Under a small robot's circuit board, cut solder pins point at a soft lithium pack, and this part must keep the two apart when the robot is rammed. From the board's middle, on its underside, two terminal pins are at x = -13 and -8, y = -14.5, and three switch pins at x = -2, 0.5 and 3, y = -15, all 1.2 long; the board ends at y = -19, and the pack's top lies 2.8 below the board, from x = -27.5 to 27.5 and y = -27.6 to -13.6. The place is dry and indoors, and the yearly need is 300.

The pack must meet something soft before it meets a pin. Self-adhesive EPDM sheet, 2 thick, stands 0.8 beyond the 1.2 pins and still leaves 0.8 free above the pack, so it doesn't press on the cells in normal use. It also insulates.

The outline is laser-cut, which needs no tool for 300 pieces. It is 48 x 7.6 with corners of 1, centred at y = -14.8, so it spans most of the pack's length and stays 0.4 inside the board's edge. Two slots let the pins and their solder through: one 3 wide for the terminal, one 2.5 wide for the switch. They leave at least 2 of rubber along the long sides and about 3 between them, enough to peel and stick the piece without tearing it.

CAD program (build123d, mm):

```python
"""Pin guard, the way up it sits: z = 0 is the free face over the pack, and the adhesive face at z = GUARD_T sticks to the board's underside.

The origin lies at x = 0, y = GUARD_Y from the board's middle.
"""

from build123d import *

GUARD_L, GUARD_W, GUARD_T, GUARD_Y = 48, 7.6, 2, -14.8  # rubber under the board, thicker than the pins over the pack are long
PITCH = 2.54
BATTERY_TERMINAL = dict(pitch=5, depth=7.4, height=10.4, wire_z=3.2)
BATTERY_TERMINAL_AT = (-10.5, -14.5)
SLIDE_AT = (0.5, -15)


def guard_outline():
    """The pin guard about its middle, with a window for the terminal's pins and one for the switch's."""
    with BuildSketch() as flat:
        RectangleRounded(GUARD_L, GUARD_W, 1)
        for (x, y), span, width in ((BATTERY_TERMINAL_AT, BATTERY_TERMINAL["pitch"], 3), (SLIDE_AT, 2 * PITCH, 2.5)):
            with Locations((x, y - GUARD_Y)):
                SlotCenterToCenter(span, width, mode=Mode.SUBTRACT)
    return flat.sketch


with BuildPart() as guard:
    extrude(guard_outline(), amount=GUARD_T)

result = guard.part
```
